Tells an inductive switch where a gripper's jaw is. It rides on the jaw's front flank. Sizes in mm from the M3 thread in that flank: z up, y outward, x along the jaw's travel.

- Switch: 4 mm barrel, standing upright, axis at y=7 and, at one end of the travel, x=0; its sensing face points down at z=13.5. It senses steel at about 0.5.
- The jaw carries the part 10 sideways; the switch stays still and should lose it within 2 of travel.
- Housing front at y=1.5, above z=19.8; the jaw ends at z=-3.9.
- A fixed cover plate comes within 4.75 on the side toward the gripper's centre.
- No load but its own inertia at 200 mm/s.
- Dry, dusty air, hands and tools nearby.
- Two per gripper, 2,000 a year.

The switch needs steel under it, so the flag is S355, 1.5 mm thick, and nickel plated against rust. Laser cutting and one bend make it without a tool of its own.

The blade stands on the jaw and the tongue bends outward, with its upper face at 13 mm, 0.5 mm under the switch. The tongue is 3 mm wide: after 1.5 mm of travel it covers half of the 4 mm face, and after 3.5 mm none. It reaches out to 9.5 mm, past the far edge of the face at 9. The flat begins at 3.75 mm, before the near edge at 5.

The foot is 7 mm wide around a 3.4 mm screw hole, which leaves 1.25 mm to the cover plate. It ends 3.5 mm below the hole's centre, 0.4 mm short of the jaw's lower end. From 1.5 mm above that centre the blade tapers to the tongue. The inside bend radius is 2.25 mm, one and a half thicknesses.

The model, in FreeCAD:

```python
"""Flag. The origin is the screw hole on the face that lies on the jaw; the tongue points to -Y."""

import FreeCAD as App
import Part
from FreeCAD import Vector

M3_CLEAR = 3.4
FLAG_T = 1.5
FLAG_BEND_R = 1.5 * FLAG_T
FLAG_W, FLAG_FOOT, FLAG_WAIST, FLAG_CORNER, FLAG_H, TONGUE_W, TONGUE_L = 7, 3.5, 1.5, 1.5, 13, 3, 9.5
FRONT = Vector(0, -1, 0)
RIGHT = Vector(1, 0, 0)

outside = FLAG_BEND_R + FLAG_T
bend_z = FLAG_H - outside

half = [(FLAG_W / 2, -FLAG_FOOT), (FLAG_W / 2, FLAG_WAIST), (TONGUE_W / 2, bend_z)]
points = [Vector(x, 0, z) for x, z in half] + [Vector(-x, 0, z) for x, z in reversed(half)]
blade = Part.Face(Part.makePolygon(points + points[:1])).extrude(FRONT * FLAG_T)
corners = [
    e for e in blade.Edges
    if abs(e.CenterOfMass.x) > FLAG_W / 2 - 0.01 and e.CenterOfMass.z < -FLAG_FOOT + 0.01
]
blade = blade.makeFillet(FLAG_CORNER, corners)
blade = blade.cut(Part.makeCylinder(M3_CLEAR / 2, FLAG_T, Vector(0, 0, 0), FRONT))

top = max(blade.Faces, key=lambda f: f.CenterOfMass.z)
bend = top.revolve(Vector(0, -outside, bend_z), RIGHT, 90)
tongue = Part.makeBox(
    TONGUE_W, TONGUE_L - outside, FLAG_T, Vector(-TONGUE_W / 2, -TONGUE_L, FLAG_H - FLAG_T)
)

result = blade.multiFuse([bend, tongue]).removeSplitter()
Part.show(result)
```
